A cargo drone's electronics are serviced through an opening in the top of its fuselage. Design the cover. In mm, x is from the centre plane and y aft of the datum.

- The opening spans x ±78 and y -98 to 506. The skin round it is 1.5 thick and curved: 370 wide at its base, with a crown 119 higher that falls by about 20 toward the rear.
- A foam strip 18 wide and 2 thick surrounds the opening and should be squeezed by a quarter.
- M4 inserts wait at x ±89, y -90, 40, 170 and 300, and at x ±70, y 517.
- Neighbouring covers begin at y = -130 and y = 533.
- It carries a rod aerial with an M12 thread at y = -6 and a dome aerial with a 5.8 stud at y = 498, both on the centre line.
- It sees rain, salt and 1 kPa of suction.
- Yearly need: 30.

A cover that laps its opening seals better than one set flush, because the foam is pressed face to face. I therefore take the fuselage's own curve and raise it by 3 mm: 1.5 mm for the skin's wall and 1.5 mm for the squeezed foam. That is so on the crown. At the side screws the skin slopes by about 18°, which leaves 3 x cos 18° - 1.5 = 1.35 mm, so the curve by itself would squeeze the foam by about a third there, more than the quarter asked.

The foam alone can't hold this gap: the screws would crush it flat and dish the cover round their heads. Each screw therefore passes through a nylon ring, 9 mm outside, 4.5 mm inside and 1.4 mm thick, set in a hole through the foam. At the side screws that is 0.05 mm more than the curve leaves, and the foam is squeezed by (2 - 1.4) / 2 = 30%, still more than asked. I ask the foam's designer for ten 9 mm holes, and for a strip centred on the screws, at the rear too, which leaves 4.5 mm of foam on either side of a ring. The rings are separate pieces, so the model below is of the cover alone.

It is formed from polycarbonate sheet, 1.5 mm thick, and trimmed to 200 x 652 mm. That gives a lap of 22 mm at the sides and front, room for the 18 mm foam, and 11 mm from the side screws to the edge. The corners have a 20 mm radius so that they don't catch or crack.

Ten 4.5 mm holes take the screws. A 12.5 mm hole takes the rod aerial and a 6 mm hole the dome's stud. The side screws stand 130 mm apart, but the last gap, from y = 300 to 517, is 217 mm. The foam has least pressure there, so that is where a spray test should look first.

The model, in build123d:

```python
"""Hatch, drawn at the height of the fuselage's own skin; it is fitted HATCH_LIFT higher. x and y are the brief's, z is up from the ground."""

import math
from bisect import bisect
from functools import cache
from itertools import accumulate
from build123d import *

WALL = 1.5
MID = 605
HULL = [(-648, 5, 600, 610, MID, 2), (-645, 30, 586, 640, MID, 2), (-635, 58, 566, 668, MID, 2), (-615, 85, 534, 690, MID, 2),
        (-580, 108, 472, 703, MID, 2.1), (-530, 124, 380, 711, MID, 2.2), (-460, 141, 308, 716, MID, 2.2), (-380, 159, 272, 719, MID, 2.2),
        (-290, 176, 250, 722, MID, 2.4), (-200, 185, 243, 724, MID, 2.6), (-60, 185, 243, 724, MID, 2.6), (340, 185, 243, 724, MID, 2.6),
        (400, 185, 250, 721, MID, 2.6), (470, 185, 263, 713, MID, 2.6), (550, 180, 284, 700, MID, 2.6), (650, 167, 314, 679, 575, 2.7),
        (740, 146, 334, 651, 540, 2.8), (815, 116, 358, 618, 510, 2.8), (850, 98, 374, 598, 495, 2.8)]
CROWN_FULLNESS = 2.3
SIDE_DRAFT, CROWN_DRAFT = 3, 1.5
BACK_END = 533
HATCH_FRONT, HATCH_END, HATCH_HALF, HATCH_R = -120, BACK_END - 1, 100, 20  # front and rear edge, half the width, corner radius
HATCH_LAP = 22
HATCH_LIFT = 3  # kept by a separate nylon ring round each screw, 9 x 4.5 x 1.4, in the foam
HATCH_SCREWS = (-90, 40, 170, 300)
LAST_HATCH_SCREWS = (70, 517)
DOMES_Y = (-315, 498)
MAST_Y = -6
CLEAR = {3: 3.4, 4: 4.5, 5: 5.5, 6: 6.6, 8: 9, 12: 12.5}
UP = (0, 0, 1)
CUT, KEEP = Mode.SUBTRACT, Mode.INTERSECT


def sin(a):
    return math.sin(math.radians(a))


def cos(a):
    return math.cos(math.radians(a))


def tan(a):
    return math.tan(math.radians(a))


def at(origin, z=UP, x=None):
    return Plane(origin, x_dir=x, z_dir=z).location


def point(place, x=0, y=0, z=0):
    return (place * Pos(x, y, z)).position


def way(place, x=0, y=0, z=1):
    return point(place, x, y, z) - place.position


def flipped(v):
    return Vector(-Vector(v).X, Vector(v).Y, Vector(v).Z)


def twin(place, flip="x"):
    """The starboard place of a piece that is symmetric, or mirrored, along its own axis flip."""
    p = Plane(place)
    return at(flipped(p.origin), flipped(p.z_dir) * (-1 if flip == "z" else 1), flipped(p.x_dir) * (-1 if flip == "x" else 1))


def both(*places, flip="x"):
    """Each place to port, then to starboard."""
    return [p for place in places for p in (place, twin(place, flip))]


def outline(corners):
    """A flat face through corners (u, v) or (u, v, radius)."""
    face = Face(Wire.make_polygon([(c[0], c[1], 0) for c in corners]))
    for c in corners:
        if len(c) > 2 and c[2]:
            face = face.fillet_2d(c[2], [min(face.vertices(), key=lambda v: math.dist((v.X, v.Y), c[:2]))])
    return face


def patch(u0, u1, v0, v1, r=0):
    return outline([(u0, v0, r), (u1, v0, r), (u1, v1, r), (u0, v1, r)])


def rod(start, along, d, length):
    return Solid.make_cylinder(d / 2, length, Plane(start, z_dir=along))


def prism(face, plane, start, end):
    return Solid.extrude(plane.offset(start) * face, plane.z_dir * (end - start))


def drilled(holes):
    """Holes (start, direction, diameter, depth) as solids to cut away."""
    return [rod(*hole[:4]) for hole in holes]


def faired(rows, count):
    """Rows at even steps, on curves that pass through the given ones and never overshoot them."""
    steps = [math.hypot(b[0] - a[0], max(abs(v - u) for u, v in zip(a[1:], b[1:]))) for a, b in zip(rows, rows[1:])]
    rates = [[(v - u) / h for u, v in zip(a, b)] for a, b, h in zip(rows, rows[1:], steps)]
    slopes = [rates[0], *([2 * p * q / (p + q) if p * q > 0 else 0 for p, q in zip(a, b)] for a, b in zip(rates, rates[1:])), rates[-1]]
    out = []
    for i in range(count):
        s, k = i * sum(steps) / (count - 1), 0
        while k < len(steps) - 1 and s > steps[k]:
            s, k = s - steps[k], k + 1
        t, h = s / steps[k], steps[k]
        out.append([(1 + 2 * t) * (1 - t) ** 2 * a + t * (1 - t) ** 2 * h * p + t * t * (3 - 2 * t) * b + t * t * (t - 1) * h * q
                    for a, b, p, q in zip(rows[k], rows[k + 1], slopes[k], slopes[k + 1])])
    return out


def quarter(half, high, fullness, draft, count=12):
    """Even points on a quarter of a fuselage section, from its widest line to the centre line."""
    fine = [(half, 0)]
    for k in range(1, 400):
        c, s = cos(k * 90 / 400) ** (2 / fullness), sin(k * 90 / 400) ** (2 / fullness)
        fine.append(((half - tan(draft) * high * s) * c, (high - tan(CROWN_DRAFT) * half * c) * s))
    fine.append((0, high))
    run = [0, *accumulate(math.dist(a, b) for a, b in zip(fine, fine[1:]))]
    spots = [(bisect(run, s := run[-1] * k / count) - 1, s) for k in range(1, count)]
    return [fine[0], *(tuple(a + (b - a) * (s - run[i]) / (run[i + 1] - run[i]) for a, b in zip(fine[i], fine[i + 1])) for i, s in spots), fine[-1]]


def inset(grid, depth, gains=None):
    """Rings of points, moved inward square to the surface that they span; a curve's control points move further than the curve, by their gains."""
    out = []
    for i, ring in enumerate(grid):
        before, after, moved = grid[max(i - 1, 0)], grid[min(i + 1, len(grid) - 1)], []
        for j, p in enumerate(ring):
            across = (ring[(j + 1) % len(ring)] - p).normalized() + (p - ring[j - 1]).normalized()
            moved.append(p + (after[j] - before[j]).cross(across).normalized() * (depth * (gains[j] if gains else 1)))
        out.append(moved)
    return out


@cache
def hull(depth=0):
    """The fuselage's body, depth inside its outer face."""
    grid = []
    for y, half, keel, crown, mid, fullness in faired(HULL, 56):
        side = [(x, mid + z) for x, z in quarter(half, crown - mid, CROWN_FULLNESS, SIDE_DRAFT)][::-1] + [(x, mid - z) for x, z in quarter(half, mid - keel, fullness, 0)][1:]
        grid.append([Vector(x, y, z) for x, z in side] + [Vector(-x, y, z) for x, z in side[-2:0:-1]])
    grid = inset(grid, depth)
    for k in (0, -1):
        grid[k] = [Vector(p.X, HULL[k][0] + depth, p.Z) for p in grid[k]]
    n = len(grid[0]) // 4
    return Solid.make_loft([Wire([Edge.make_spline((ring + ring[:1])[k * n:(k + 1) * n + 1], parameters=list(range(n + 1))) for k in range(4)]) for ring in grid])


@cache
def shell():
    return hull().cut(hull(WALL))


@cache
def on_skin(start, along):
    """The place where a line from inside meets the fuselage's outer face, with z pointing out of it."""
    hits = [hit for hit in hull().find_intersection_points(Axis(start, along)) if (hit[0] - Vector(start)).dot(Vector(along)) > 0]
    spot, normal = hits[0]
    if not start[0] and not along[0]:
        normal = Vector(0, normal.Y, normal.Z)
    return at(spot, normal * math.copysign(1, normal.dot(Vector(along))))


def skin_holes(places, d):
    return [(point(p, z=2), way(p, z=-1), d, 7) for p in places]


HATCH_AT = Pos(0, 0, HATCH_LIFT)


def hatch_screws():
    return [HATCH_AT * on_skin((HATCH_HALF - HATCH_LAP / 2, y, MID), UP) for y in HATCH_SCREWS]


def last_hatch_screws():
    return both(HATCH_AT * on_crown(*LAST_HATCH_SCREWS[::-1]))


def all_hatch_screws():
    return [*both(*hatch_screws()), *last_hatch_screws()]


def on_crown(y, x=0):
    return on_skin((x, y, MID - 50), UP)


def hatch_outline(depth=0, r=HATCH_R):
    return patch(depth - HATCH_HALF, HATCH_HALF - depth, HATCH_FRONT + depth, HATCH_END - depth, r)


def hatch_holes():
    return [*skin_holes([HATCH_AT.inverse() * p for p in all_hatch_screws()], CLEAR[4]), *skin_holes([on_crown(MAST_Y)], CLEAR[12]), *skin_holes([on_crown(DOMES_Y[1])], 6)]


with BuildPart() as hatch:
    add(shell())
    add(prism(hatch_outline(), Plane.XY, MID + 50, 800), mode=KEEP)
    add(drilled(hatch_holes()), mode=CUT)

result = hatch.part
```
